- Closes and protects the long edge of a laminated worktop in a static-protected area; people lean against it.
- The worktop is 26.6 mm thick and must measure 1830 x 750 mm finished. The panel is trimmed to suit whatever thickness the edging takes, up to 4 mm a side.
- At each corner it covers the end of the edging on the short side.
- It must not hold a charge: under 1,000 megohm.
- Dry room, wiped with ESD cleaner.
- 400 a year, two per worktop.

This is a plain strip, so it comes from extruded edging in a conductive PVC grade, under 1,000 megohm, cut to length and glued on. At 1830 mm it runs the full finished length and covers the ends of the short edging. Its height is the board's 26.6 mm, trimmed flush with both faces so that nothing catches a sleeve or a cloth. I take 2 mm of the 4 mm allowed. That leaves material to round the two outer long edges to 1 mm, where people lean, without cutting through to the panel.

CAD program (OpenSCAD, mm):

```openscad
// Long band.

$fn = 96;

LENGTH = 1830;
CORE = 25;
FACING = 0.8;  // dissipative laminate above, backer below, pressed on before any cut
BAND = 2;  // thickness of the edging
BOARD = CORE + 2 * FACING;
BAND_R = 1;  // radius

// Section across the band: x is its thickness, y the height of the board
module band_profile() {
    hull() {
        translate([BAND_R - BAND / 2, -BOARD / 2])
            square([BAND - BAND_R, BOARD]);
        for (side = [-1, 1])
            translate([BAND_R - BAND / 2, side * (BOARD / 2 - BAND_R)])
                circle(r = BAND_R);
    }
}

module band() {
    rotate([90, 0, 90])
        linear_extrude(height = LENGTH, center = true)
            band_profile();
}

band();
```
